A rubber bellows seals the moving cutter of a robotic mower to the flat underside of its chassis, and this part presses the bellows' upper edge against that face. From the cutter's axis, the edge is a 1.5 mm lip that ends in a bead at 65.2 mm radius. The bead is 3.2 mm wide and stands 2.6 mm from the face when free; it seals when squeezed by about a quarter. Eight blind holes for 3.5 mm screws lie at 73 mm radius, evenly spaced from 22.5°. The folds below reach 61.1 mm radius. The blade shield rises to 23 mm under the face, and other parts begin at 83 mm radius. Water jets and wet clippings strike it. 60,000 a year.

The seal is only as good as its loosest spot, midway between screws that stand 56 mm apart. The ring must therefore be stiff, and glass-filled nylon is.

A groove 1.95 mm deep takes the 2.6 mm bead and squeezes it by a quarter. The ring's face meets the chassis outside the groove, so the screws can't crush the rubber further. The groove is wider than the bead, which gives the rubber somewhere to go. Inside it, a lip presses the bellows' 1.5 mm edge to 1.35 mm.

The flange is 4.4 mm thick. At its inner edge a rib hangs 6 mm lower and resists bowing between the screws; it ends well above the shield. The inner radius of 61.6 mm clears the folds by 0.5 mm, and the outer radius of 78.5 mm leaves material round the 4.2 mm screw holes. All faces release straight from a two-part mould.

CAD program (CadQuery, mm):

```python
"""Bellows clamp ring. Its groove holds the bellows' bead, and its rib keeps it from bowing between the screws.

z runs up the cutter's axis from the ground; the chassis' underside lies at FLOOR_Z.
"""

import cadquery as cq

PASS = {2.9: 3.4, 3.5: 4.2, 4.2: 5}  # clearance holes, by the screw's size
FLOOR_Z = 128
BELLOWS_LIP = 1.5
BEAD_R, BEAD_W, BEAD_HIGH = 65.2, 3.2, 2.6  # squeezed by a quarter
CLAMP_R, CLAMP_T, CLAMP_RIB, CLAMP_SCREWS = (61.6, 78.5), 4.4, 6, (73, 8, 22.5)  # the screws' radius, number and first angle

CLAMP_Z, CLAMP_LIP = FLOOR_Z - CLAMP_T, FLOOR_Z - 0.9 * BELLOWS_LIP

(inner, outer), floor, half = CLAMP_R, FLOOR_Z - 0.75 * BEAD_HIGH, BEAD_W / 2 + 0.4
groove = [(BEAD_R + half + 0.7, FLOOR_Z), (BEAD_R + half + 0.5, floor), (BEAD_R - half + 0.1, floor), (BEAD_R - half, CLAMP_LIP)]
ring = (
    cq.Workplane("XZ")
    .polyline([(inner + 0.2, CLAMP_Z - CLAMP_RIB), (inner + 2.5, CLAMP_Z - CLAMP_RIB), (inner + 2.7, CLAMP_Z), (outer - 0.1, CLAMP_Z), (outer, FLOOR_Z), *groove, (inner, CLAMP_LIP)])
    .close()
    .revolve(360, (0, 0), (0, 1))
)

screws_r, count, start = CLAMP_SCREWS
holes = (
    cq.Workplane("XY", origin=(0, 0, CLAMP_Z))
    .polarArray(screws_r, start, 360, count)
    .circle(PASS[3.5] / 2)
    .extrude(CLAMP_T)
)

result = ring.cut(holes)
```
